Inside an underwater vehicle, four rails carry batteries and electronics. Two supports hold the rails in the middle of the hull and slide through its rings whenever it is opened.

Coordinates are from the hull's axis. The aluminium ring round each support has a 300 mm bore. The rails are 19.05 mm square, centred 105 mm to each side and 70 mm above and below; each has a 5.5 mm cross hole for an M5 × 35 screw from outboard. Along the hull there is 15 mm of room either side of the support's middle.

Cables run through the centre. Fittings on the hull's top centreline end 151.5 mm above the axis and pass over with their leads hanging. Any leaked water must run past along the bottom.

A support carries up to 300 N, dry, between 5 and 45 °C. Annual need: 8.

This part slides on a finished aluminium bore, so I make it of acetal, which does not scratch it. It is milled from 19 mm plate.

Acetal grows more than aluminium. From 20 to 45 °C the difference is 298 × 87 × 10⁻⁶ × 25 = 0.65 mm. A diameter of 298.4 mm leaves 1.6 mm.

The rails enter from the sides, in 19.3 mm notches open to the rim. Round reliefs in the inner corners make room for the rails' square edges, which a milling cutter's radius would foul. M5 threads run 20 mm from each notch floor to the central window, and the screws use 16 mm of that.

The window is 150 × 210 mm, for the cables. Notches 44 mm wide and 18 mm deep at top and bottom pass the hanging leads and the water. Since both are alike, the disc fits either way up.

The part in build123d (millimetres):

```python
"""Chassis disc."""

import functools
import math
from typing import NamedTuple
from build123d import *

STARBOARD = (1, 0, 0)
PORT = (-1, 0, 0)
AFT = (0, 0, 1)
PITCH = {3: 0.5, 4: 0.7, 5: 0.8, 6: 1, 8: 1.25, 10: 1.5, 12: 1.5, 16: 1.5, 24: 1.5}  # M12 and over are fine threads
TAP_DRILL = {3: 2.5, 4: 3.3, 5: 4.2, 6: 5, 8: 6.8, 10: 8.5, 12: 10.5, 16: 14.5, 24: 22.5}
DRILL_POINT = 0.3  # length of a 118 degree point, in diameters


def facing(point, way, x_dir=None):
    """A place at the point, with its Z along the way."""
    return Location(Plane(point, x_dir=x_dir or (AFT if abs(way[0]) > 0.5 else STARBOARD), z_dir=way))


def corners(x, y):
    return [(-x, -y), (x, -y), (x, y), (-x, y)]


class Holes(NamedTuple):
    """Like holes. Each runs from its place along -Z; kind is drill, ream or tap."""

    places: list
    d: float
    depth: float
    kind: str = "drill"
    blind: bool = False
    counterbore: tuple = ()
    countersink: float = 0

    @property
    def drilled(self):
        """Diameter and depth of the drill: it goes deeper than a blind thread or reamer."""
        if self.kind == "tap":
            return TAP_DRILL[self.d], self.depth + 3 * PITCH[self.d] * self.blind
        if self.kind == "ream":
            return round(self.d - (0.5 if self.d > 13 else 0.1 if self.blind else 0.2), 1), self.depth + 1 * self.blind
        return self.d, self.depth


def section(points, plane=Plane.XZ):
    """A face through the points; a third number is the radius of the arc that ends at that point."""
    edges = []
    for a, b in zip(points, points[1:] + points[:1]):
        edges += (RadiusArc(a[:2], b[:2], b[2]) if len(b) > 2 else Line(a[:2], b)).edges()
    return plane * Face(Wire(edges))


def hole_room(holes):
    d, depth = holes.drilled
    outline = [(holes.d / 2, holes.depth)]
    if holes.blind:
        outline += [(d / 2, holes.depth), (d / 2, depth)] * (depth > holes.depth) + [(0, depth + DRILL_POINT * d)]
    else:
        outline += [(0, holes.depth)]
    mouth = [(holes.d / 2, 0)]
    if holes.counterbore:
        wide, deep = holes.counterbore
        mouth = [(wide / 2, 0), (wide / 2, deep), (holes.d / 2, deep)]
    if holes.countersink:
        mouth = [(holes.countersink / 2, 0), (holes.d / 2, (holes.countersink - holes.d) / 2)]
    return Solid.revolve(section([(r, -z) for r, z in [(0, 0), *mouth, *outline]]), 360, Axis.Z)


def drilled(table):
    """What the holes of a table take out of a piece."""
    return [place * room for holes in table for room in [hole_room(holes)] for place in holes.places]


RING_BORE_R = 150  # the chassis slides through this
RAIL, RAIL_X, RAIL_Y = 19.05, 105, 70  # four square rails tie the bulkheads together
RAIL_ENDS = corners(RAIL_X, RAIL_Y)
DISC_THICK = 19.05
DISC_R, DISC_WINDOW, NOTCH_RELIEF = RING_BORE_R - 0.8, (150, 210, 25), 7
LIMBER_WIDTH, LIMBER_DEPTH, LIMBER_CORNER = 44, 18, 8  # notches in each disc's rim: bilge water passes below, and the top fittings' hanging leads above
NOTCH_FLOOR, NOTCH_WIDTH = RAIL_X - RAIL / 2, RAIL + 0.25
CHASSIS_DISC_HOLES = [Holes([facing((math.copysign(NOTCH_FLOOR, x), y, 0), STARBOARD if x > 0 else PORT) for x, y in RAIL_ENDS], 5, NOTCH_FLOOR - DISC_WINDOW[0] / 2, "tap")]


def disc_outline():
    with BuildSketch() as outline:
        Circle(DISC_R)
        RectangleRounded(*DISC_WINDOW, mode=Mode.SUBTRACT)
        with GridLocations(0, 2 * DISC_R, 1, 2):
            RectangleRounded(LIMBER_WIDTH, 2 * LIMBER_DEPTH, LIMBER_CORNER, mode=Mode.SUBTRACT)
        with GridLocations(2 * (NOTCH_FLOOR + 30), 2 * RAIL_Y, 2, 2):
            Rectangle(60, NOTCH_WIDTH, mode=Mode.SUBTRACT)
        with GridLocations(2 * (NOTCH_FLOOR + 1), 2 * RAIL_Y, 2, 2):
            with GridLocations(0, NOTCH_WIDTH - 2, 1, 2):
                Circle(NOTCH_RELIEF / 2, mode=Mode.SUBTRACT)  # room for the rail's corners
    return outline.sketch


@functools.cache
def make_chassis_disc():
    with BuildPart() as disc:
        extrude(disc_outline(), DISC_THICK / 2, both=True)
        add(drilled(CHASSIS_DISC_HOLES), mode=Mode.SUBTRACT)
    return disc.part


result = make_chassis_disc()
```
